A toy quadcopter's rotor is driven through one pair of spur gears, and this is the large one. Its axis stands 13.95 mm from that of a nylon pinion with 13 teeth, module 0.3, 20° pressure angle, profile shift +0.3 and a 2.34 mm tip radius; the centres may be 0.1 mm off either way. From the large gear's underside, z = 0, the pinion's teeth cover z = -1.5 to 3.6. The steel shaft is 2 mm thick with a flat 0.7 mm off the axis that ends squarely at z = 4.4. A clip bears on the underside, and a 5 mm washer at z = 4.4 takes 0.6 N of lift. Peak torque is 8 mN m at 5,900 rpm, with no grease and some dust. Other parts leave a radius of 13 mm, and beyond 9 mm the motor hangs down to z = 3.9. We need 400,000 a year.

Module 0.3 and the centre distance fix the tooth count: 2 x 13.95 / 0.3 = 93, less 13, gives 80. The profile shift is -0.3, to match the pinion's.

Acetal runs dry on nylon and moulds accurately. The tooth force is 8 N mm / 12 mm = 0.67 N, so a 2 mm face sees only about 3 MPa. Here the teeth are 0.09 mm thin and cut deep, which leaves 0.135 mm under the pinion's tips. They still turn freely when the centres are 0.1 mm too close.

The web is 0.9 mm thick and has six 5.2 mm holes, to save weight. The hub is 4.6 mm across and 4.4 mm long. It reaches from clip to washer and passes the lift straight through.

The bore has a matching flat with 0.02 mm clearance. Its upper edge stays square, so that it stops against the end of the shaft's flat. The mould is fed at the hub, and the melt reaches the rim through the six spokes between the holes, each 1.6 mm wide at its narrowest. It meets again behind each hole, so the rim has six weld lines. Even at half of acetal's 60 MPa they bear the teeth's 3 MPa with ease. But the rim may shrink a little out of round there, and with the centres 0.1 mm too close only 0.035 mm is left under the pinion's tips, so the first mouldings must be measured for runout.

The part in CadQuery (millimetres):

```python
"""Main gear."""

import math
import cadquery as cq

DRAFT = 1.0
MODULE = 0.3
GEAR_TEETH = 80
SHIFT = 0.3
PRESSURE = 20
GEAR_THINNING = 0.09
DEDENDUM = 1.45
GEAR_FACE = 2
GEAR_RIM = 10.4
GEAR_WEB = 0.9
GEAR_HUB_R = 2.3
GEAR_HUB_L = 4.4
GEAR_HOLES = 6
GEAR_HOLE_D = 5.2
GEAR_HOLE_R = 6.8
SHAFT_D = 2
SHAFT_FLAT, GEAR_PLAY = 0.7, 0.04  # the gear slides onto a flat, up to the flat's end


def tan(degrees):
    return math.tan(math.radians(degrees))


def peg(r, z0, z1, angle=DRAFT):
    """A round boss or core pin of radius r at its free end z1, rooted at z0."""
    height = abs(z1 - z0)
    way = cq.Vector(0, 0, math.copysign(1, z1 - z0))
    return cq.Workplane(obj=cq.Solid.makeCone(r + height * tan(angle), r, height, cq.Vector(0, 0, z0), way))


def flatted(d, flat):
    r = d / 2
    y = math.sqrt(r**2 - flat**2)
    return cq.Workplane("XY").moveTo(flat, y).threePointArc((-r, 0), (flat, -y)).close()


def gear_plan(teeth, shift, thinning):
    """An involute spur gear with a tooth on -x."""
    pitch, alpha = MODULE * teeth / 2, math.radians(PRESSURE)
    base, tip, root = pitch * math.cos(alpha), pitch + MODULE * (1 + shift), pitch - MODULE * (DEDENDUM - shift)
    half = (MODULE * (math.pi / 2 + 2 * shift * math.tan(alpha)) - thinning) / (2 * pitch) + math.tan(alpha) - alpha

    def flank(r, k, side):
        roll = math.acos(min(base / r, 1))
        angle = math.pi + 2 * math.pi * k / teeth + side * (half - math.tan(roll) + roll)
        return r * math.cos(angle), r * math.sin(angle)

    middle = (root + tip) / 2
    plan = cq.Workplane("XY").moveTo(*flank(root, 0, -1))
    for k in range(teeth):
        if k:
            plan = plan.lineTo(*flank(root, k, -1))
        plan = (
            plan.threePointArc(flank(middle, k, -1), flank(tip, k, -1))
            .lineTo(*flank(tip, k, 1))
            .threePointArc(flank(middle, k, 1), flank(root, k, 1))
        )
    return plan.close()


web = (GEAR_FACE - GEAR_WEB) / 2
gear = (
    gear_plan(GEAR_TEETH, -SHIFT, GEAR_THINNING)
    .extrude(GEAR_FACE)
    .cut(peg(GEAR_RIM, 0, web, 5))
    .cut(peg(GEAR_RIM, GEAR_FACE, GEAR_FACE - web, 5))
)
holes = (
    cq.Workplane("XY")
    .polarArray(GEAR_HOLE_R, 0, 360, GEAR_HOLES)
    .circle(GEAR_HOLE_D / 2)
    .extrude(GEAR_FACE)
)
gear = gear.cut(holes)
for z in (0, GEAR_HUB_L):
    gear = gear.union(peg(GEAR_HUB_R, GEAR_FACE / 2, z))
gear = gear.cut(flatted(SHAFT_D + GEAR_PLAY, SHAFT_FLAT + GEAR_PLAY / 2).extrude(GEAR_HUB_L))
gear = gear.faces(">Z").edges(cq.selectors.RadiusNthSelector(0)).chamfer(0.3)  # the flat's end stays square, as a stop

result = gear
```
